Two 30 V terminals in a cabinet must stay visible under a cover that comes off by hand with 5 to 50 N and is self-extinguishing to UL 94 V-0. It rests on four partitions, 1.4 mm thick at the top, 4.75 and 24.25 mm to either side of its centre; each has a nose at front and rear that reaches 18.3 mm from the centreline, with its underside 2 mm below the partition's top and the wall behind it at 17.4 mm. Bolt heads come to 4 mm below the partition tops, cable lugs 3.5 mm thick leave at front and rear on bars 13 mm below them, and the next cover starts 29 mm from the centre; 1,500 a year, in air up to 40 °C with vibration.

Clear polycarbonate in a V-0 grade shows the terminals and is tough enough for snaps. The cover is a moulded channel, 52 × 40 mm, with a 1.5 mm roof. Its lips hang 4.5 mm below the partition tops, which leaves 8.5 mm above the bars for the lugs.

Slits free both lips at each end, making four spring arms with a barb 13 mm from the root. Each barb moves 0.64 mm to pass its nose: 1.5 × 1.5 × 0.64 / 13² = 0.9% strain. The barbs' upper faces slope at 45°, so a straight pull releases them, at about 26 N by estimate, still to be tested. With 10 mm arms it would be 26 × (13 / 10)³ = 57 N, too much.

The slits also open the space above the barbs, so a two-plate tool forms them without slides, which suits 1,500 a year. Small ribs under the roof stop the cover 0.3 mm from the end partitions. It is symmetric and fits either way round.

CAD program (CadQuery, mm):

```python
"""Short cover. Its centre is at x = -29; the origin is on the centreline, level with the partition tops, where the next cover starts."""

from math import radians, tan
import cadquery as cq

BAYS, PITCH, POLES = 7, 14.5, (0, 2, 4, 6)
BLOCK_L = 136
BLOCK_H = 34
WALL = 2
CORNER_R = 0.8
DRAFT = 1
NOSE_Z = 32
WIDEN = 2.5
SCREW_Y = 10
COVER_D, COVER_T, COVER_H, BARB, BARB_W, ARM_L = 40, 1.5, 6, 0.8, 3, 13
LIP_Y, BARB_Z = COVER_D / 2 - COVER_T, NOSE_Z - BLOCK_H
BARB_Y = LIP_Y - (COVER_H - COVER_T + BARB_Z) * tan(radians(DRAFT))
SHORT_COVER = (-55, -3)
BAY_X = [(i - (BAYS - 1) / 2) * PITCH for i in range(BAYS)]
POLE_X = [BAY_X[i] for i in POLES]
POLE_W = [PITCH + 2 * WIDEN] * 2 + [PITCH] * 2
PARTITION_X = [x + side * w / 2 for x, w in zip(POLE_X, POLE_W) for side in (-1, 1)]


def cover_catches(span):
    """The outermost partitions under a cover."""
    under = [x for x in PARTITION_X if span[0] < x < span[1]]
    return under[0], under[-1]


def cover_windows(span):  # slits that free the lips' ends as springs, and let the mould form the barbs
    windows = cq.Workplane("XY")
    for catch, side in zip(cover_catches(span), SIDES):
        window = (
            cq.Workplane("YZ", origin=(catch - side * ARM_L, 0, 0))
            .polyline([(BARB_Y, BARB_Z), (BARB_Y + 0.1, COVER_T), (BARB_Y - 1.3, COVER_T), (BARB_Y - 1, BARB_Z - 1)])
            .close()
            .extrude(side * 2 * ARM_L)
        )
        windows = windows.add(window).add(window.mirror("XZ"))
    return windows.combine()


SIDES = -1, 1
span = SHORT_COVER

first, last = cover_catches(span)
lid = (
    cq.Workplane("XY", origin=(sum(span) / 2, 0, COVER_T - COVER_H))
    .rect(span[1] - span[0], COVER_D)
    .extrude(COVER_H, taper=DRAFT)
    .faces(">Z")
    .edges("|X")
    .fillet(CORNER_R)
)
lid = lid.cut(
    cq.Workplane("XY", origin=(0, 0, COVER_T - COVER_H))
    .rect(BLOCK_L, 2 * LIP_Y)
    .extrude(COVER_H - COVER_T, taper=DRAFT)
)

for x in (first, last):
    barb = (
        cq.Workplane("YZ", origin=(x, 0, 0))
        .polyline([(BARB_Y, BARB_Z), (BARB_Y - BARB, BARB_Z - BARB), (LIP_Y, COVER_T - COVER_H), (LIP_Y + BARB, BARB_Z)])
        .close()
        .extrude(BARB_W / 2, both=True)
    )
    lid = lid.union(barb).union(barb.mirror("XZ"))

peg_end = WALL - 2 * COVER_T * tan(radians(DRAFT))
peg = cq.Workplane("XY").rect(WALL, WALL).workplane(offset=-COVER_T).rect(peg_end, peg_end).loft()
for x in (first + WALL, last - WALL):
    for side in SIDES:
        lid = lid.union(peg.translate((x, side * 1.5 * SCREW_Y, 0)))

result = lid.cut(cover_windows(span))
```
